The bat of a disc-throwing robot has a rear prong that sweeps out any foam disc that its front rollers have missed, and this pad is the face that meets the disc. The prong is an aluminium plate, 10 mm wide, with M3 threads 10 and 70 mm in from its tip. A strip 9 mm wide runs 25 mm above it, and the screws come down through that strip. The pad should cover the outer 80 mm. The bat swings at 2,000°/s with the pad some 170 mm from its pivot, so each gram has to be accelerated at every throw. Allow 20 N from a disc. Two pads are needed a year.

The pad fills the gap between prong and strip, so it is 80 x 10 x 25 mm, and the two M3 screws clamp it through 3.4 mm holes. What remains is to make it light and to give it grip.

A slot 44 mm long and 4 mm wide runs through its height between the screws and takes out about 4 g. The pad then weighs some 15 g, and the swing pulls on it with 0.015 x 34.9² x 0.17 = 3 N.

Five round grooves down each long side leave ribs for the foam to catch on. They are the same on both sides, so the pad can be turned round when one side is worn. At a groove beside the slot the wall is 1.8 mm. With 20 N in the middle of the 44 mm span it is bent with about 8 MPa, well within PA12.

For two pieces, sintering gives slot and grooves in one step, without a mould.

The part in build123d (millimetres):

```python
"""Arm pad. x runs out along the rear prong, whose tip lies at x = 162; the prong's upper face is z = 0."""

from build123d import *

CLEARANCE = {3: 3.4, 4: 4.5}
PRONG_W = 10
PRONG_L = 162
PRONG_H = 25
PRONG_BOLT_X = (5, 92, 152)
PAD = (80, 6)  # length, ribs


def sketch_holes(points, d):
    with Locations(*points):
        Circle(d / 2, mode=Mode.SUBTRACT)


length, ribs = PAD
with BuildPart() as pad:
    with BuildSketch():
        with Locations((PRONG_L - length / 2, 0)):
            RectangleRounded(length, PRONG_W, 2.5)
            with GridLocations(length / ribs, PRONG_W, ribs - 1, 2):
                Circle(1.2, mode=Mode.SUBTRACT)
            SlotOverall(length - 36, 4, mode=Mode.SUBTRACT)
        sketch_holes([(x, 0) for x in PRONG_BOLT_X[1:]], CLEARANCE[3])
    extrude(amount=PRONG_H)

result = pad.part
```
